Behind the slotted grille of a mopping robot sits a mist disc in a rubber seat. This part joins them into a head that the owner pulls out by hand, and keeps mist out of the robot. Origin at the robot's centre on the floor, X outward through the wall, Z up; the grille's centre, on the wall's outside, lies at (124.3, 36, 37.5).
- Wall: flat in plan up to 7 mm before the grille's centre, then R96; it leans in by 1.5° toward the top. The grille's back lies 1 mm inside the wall's face and is cemented to this part. Its nine slots reach 23.3 mm to each side of its centre, and 7.8 mm above and below.
- Window in the wall: 49.4 x 21 mm.
- Two ribs inside the wall carry on from the window's short ends, to 10.7 mm behind the grille's back. The head may catch behind them, and should release at about 10 N, pulled by a fingernail in an end slot.
- Seat: 18.8 mm across, 3 mm thick, its back 5.3 mm behind the wall's face. The grille presses it from the front.
- A sleeve on the seat's back, up to 14.4 mm across, and two 1.2 mm wires, 2.2 mm apart and 7.6 mm off centre toward the flat of the wall, go on inward.
- Damp; 100,000 a year.

Mist that drifts back would wet the electronics, so the part is a closed tray behind all the slots, not a bare clamp. It follows the wall's curve, 1.5 mm deep with a floor of 1.1 mm and walls of about 1 mm, and fits the window with 0.15 to 0.22 mm of play a side, as its outside tapers toward the grille. Its rim is cemented to the grille all round. Drops collect in it and leave through the lowest slots; up to 1.5 mm of water stays below their edge until it dries.

At the centre the floor deepens into a cup 20.3 mm across. Its pocket is 18.4 mm at the bottom and squeezes the 18.8 mm seat lightly. A 15 mm hole lets the sleeve through, with a notch beside it for the wires.

Two hooks, 7 mm wide, run back from the tray's ends and catch behind the ribs. Each barb stands out 0.6 mm and slopes both ways, so the same hook clicks in and pulls out. Bent 0.6 mm over the 8.7 mm from the tray's floor to the barb, an arm 1.1 mm thick is strained about 1.3%. That is some half of what makes ABS yield, so it bears being pulled out now and then.

The hooks' width sets the pull. At the window's edge an arm takes 4.7 N to bend, and its 45° barb, with a friction of 0.3, about 8.7 N to pull past. A fingernail in the end slot, which lies inward of the hook, feels about 10 N. Hooks 12 mm wide would hold too hard: their arms take 8 N to bend, and the fingernail would feel 18 N.

It is moulded; the parting steps back to the barbs' crests, so no slide is needed.

The model, in build123d:

```python
"""Disc retainer. The tray is cemented to the insert, which is the grille, all round, and shuts the slots off from the inside of the body: what mist the bars catch runs out again by the lowest row, but for the last 1.5 mm.
The origin here is the robot's centre on the floor, with X outward through the wall and Z up; the grille's centre on the wall's outside lies at (124.3, 36, 37.5)."""

import math
from build123d import *

WALL = 2
DRAFT, SKIN_DRAFT = 0.6, 1.5
WIDTH, CORNER = 250, 96
HEIGHT, SHOULDER = 65, 14  # flat top
SEAM_Z = 20.5
STEP = 4.5
INSERT_Y, INSERT_Z, INSERT_W, INSERT_H, INSERT_R = 36, 37.5, 53, 23, 2
INSERT_LEDGE = 1.8
INSERT_SILL = 1
INSERT_SUNK = 1
TRAY_DEPTH, TRAY_WALL, TRAY_PLAY, WINDOW_X = 1.5, 1.1, 0.1, 112  # the black tray behind the slots
HOOK_L, HOOK_W, HOOK_BARB, HOOK_NOSE = 10.7, 7, 0.6, 2.2  # the width sets the pull that frees the head, about 10 N


def lean(height, draft=DRAFT):
    return abs(height) * math.tan(math.radians(draft))


SEAT_X = 119
SEAT_D = 18.8
SLEEVE_WALL = 1.2
LEAD_R = 7.6
LEAD_PITCH = 2.2
PORT_D = 12


def plan(inset=0, width=WIDTH, corner=CORNER):
    """The rounded square of the robot's body, drawn in by inset."""
    with BuildSketch(mode=Mode.PRIVATE) as outline:
        RectangleRounded(width - 2 * inset, width - 2 * inset, corner - inset)
    return outline.sketch


def patch(at, length, width, radius=0, turn=0):
    with BuildSketch(mode=Mode.PRIVATE) as outline:
        with Locations(at):
            RectangleRounded(length, width, radius, rotation=turn) if radius else Rectangle(length, width, rotation=turn)
    return outline.sketch


def draw(outline, z0, z1, mode=Mode.ADD, draft=DRAFT):
    """Stands the outline at z0 and draws it to z1, narrowing by the draft."""
    face = outline.face().moved(Pos(0, 0, z0))
    return extrude(face if (face.normal_at().Z > 0) == (z1 > z0) else -face, abs(z1 - z0), taper=draft, mode=mode)


def turned(profile, mode=Mode.ADD, start=0, arc=360):
    """Revolves (radius, z) corners about Z."""
    with BuildSketch(Plane.XZ.rotated((0, 0, start)), mode=Mode.PRIVATE) as section:
        with BuildLine():
            Polyline(*profile, close=True)
        make_face()
    return revolve(section.sketch, Axis.Z, arc, mode=mode)


def rod(start, way, d, length, mode=Mode.ADD):
    with Locations(Plane(start, z_dir=way)):
        return Cylinder(d / 2, length, align=(Align.CENTER, Align.CENTER, Align.MIN), mode=mode)


def skin(inset, mode):
    """The solid within the shell's outside, drawn in by inset."""
    with BuildPart(mode=Mode.PRIVATE) as solid:
        draw(plan(inset), SEAM_Z, HEIGHT - inset, draft=SKIN_DRAFT)
        fillet(solid.edges().group_by(Axis.Z)[-1], SHOULDER - inset)
    return add(solid.part, mode=mode)


def wall_x(y, inset=0):
    """Where the +X wall stands at y, at the insert's height."""
    straight = WIDTH / 2 - CORNER
    return straight + math.sqrt((CORNER - inset - lean(INSERT_Z - SEAM_Z, SKIN_DRAFT)) ** 2 - max(y - straight, 0) ** 2)


def insert_prism(inset, mode, sill=None, draft=0):
    """The insert's outline across the +X wall, drawn in by inset, or by sill above and below."""
    outline = patch((INSERT_Y, INSERT_Z), INSERT_W - 2 * inset, INSERT_H - 2 * (sill or inset), max(INSERT_R - inset, 0.5))
    return extrude(Plane.YZ.offset(WINDOW_X) * outline, WIDTH / 2 - WINDOW_X + 2, dir=(1, 0, 0), taper=draft, mode=mode)


def window(inset, mode, draft=0):
    """The opening behind the insert, drawn in by inset."""
    return insert_prism(INSERT_LEDGE + inset, mode, INSERT_SILL + inset, draft)


def hook_places():
    """For each end of the insert: its side, the y of the window's edge, and the x behind which the barb catches."""
    return [(side, y := INSERT_Y + side * (INSERT_W / 2 - INSERT_LEDGE), wall_x(y, INSERT_SUNK) - HOOK_L) for side in (-1, 1)]


def hook_width(x, mode):
    """The width of the hook that catches at x, which tapers to its tip."""
    return extrude(Plane.YZ.offset(x + HOOK_L) * patch((INSERT_Y, INSERT_Z), 2 * INSERT_W, HOOK_W), HOOK_L + HOOK_NOSE, dir=(-1, 0, 0), taper=1, mode=mode)


def along_x(x, y, z, way=1):
    """Lays a piece's Z along the product's X."""
    return Location(Plane((x, y, z), x_dir=(0, way, 0), z_dir=(way, 0, 0)))


NOZZLE = along_x(0, INSERT_Y, INSERT_Z)

hooks, hole, pocket = [], PORT_D / 2 + SLEEVE_WALL + 0.3, SEAT_D / 2 - 0.2
for side, y, x in hook_places():  # the barbs slope both ways
    face = lambda at, inward=0: (at, y - side * (TRAY_PLAY + (at - WINDOW_X) * lean(1) + inward))
    root, crest = x + HOOK_L - TRAY_DEPTH, y + side * HOOK_BARB
    with BuildPart() as hook:
        with BuildSketch(Plane.XY.offset(INSERT_Z)):
            with BuildLine():
                Polyline(face(root), face(x + 0.2), (x - 0.5, crest), (x - 0.8, crest), face(x - HOOK_NOSE, 0.2), face(x - HOOK_NOSE, 1), face(root, TRAY_WALL), close=True)
            make_face()
        extrude(amount=HOOK_W, both=True)
        hook_width(x, Mode.INTERSECT)
    hooks.append(hook.part)
with BuildPart() as cup:
    rod((SEAT_X - TRAY_WALL, INSERT_Y, INSERT_Z), (1, 0, 0), SEAT_D + 1.5, 2 * STEP)
with BuildPart() as hollow:
    window(TRAY_PLAY + TRAY_WALL, Mode.ADD)
    skin(INSERT_SUNK + TRAY_DEPTH, Mode.SUBTRACT)
    add(cup.part, mode=Mode.SUBTRACT)
with BuildPart() as seat:
    turned([(0, SEAT_X - WALL), (hole, SEAT_X - WALL), (hole, SEAT_X), (pocket, SEAT_X), (pocket + lean(2 * STEP), SEAT_X + 2 * STEP), (0, SEAT_X + 2 * STEP)])
    draw(patch((0.2 - LEAD_R, 0), WALL, LEAD_PITCH + WALL, 0.9), SEAT_X, SEAT_X - WALL)  # way for the disc's leads
with BuildPart() as retainer:
    window(TRAY_PLAY, Mode.ADD, DRAFT)
    skin(INSERT_SUNK + TRAY_DEPTH + TRAY_WALL, Mode.SUBTRACT)
    add([cup.part, *hooks])
    skin(INSERT_SUNK, Mode.INTERSECT)
    add([hollow.part, NOZZLE * seat.part], mode=Mode.SUBTRACT)

result = retainer.part
```
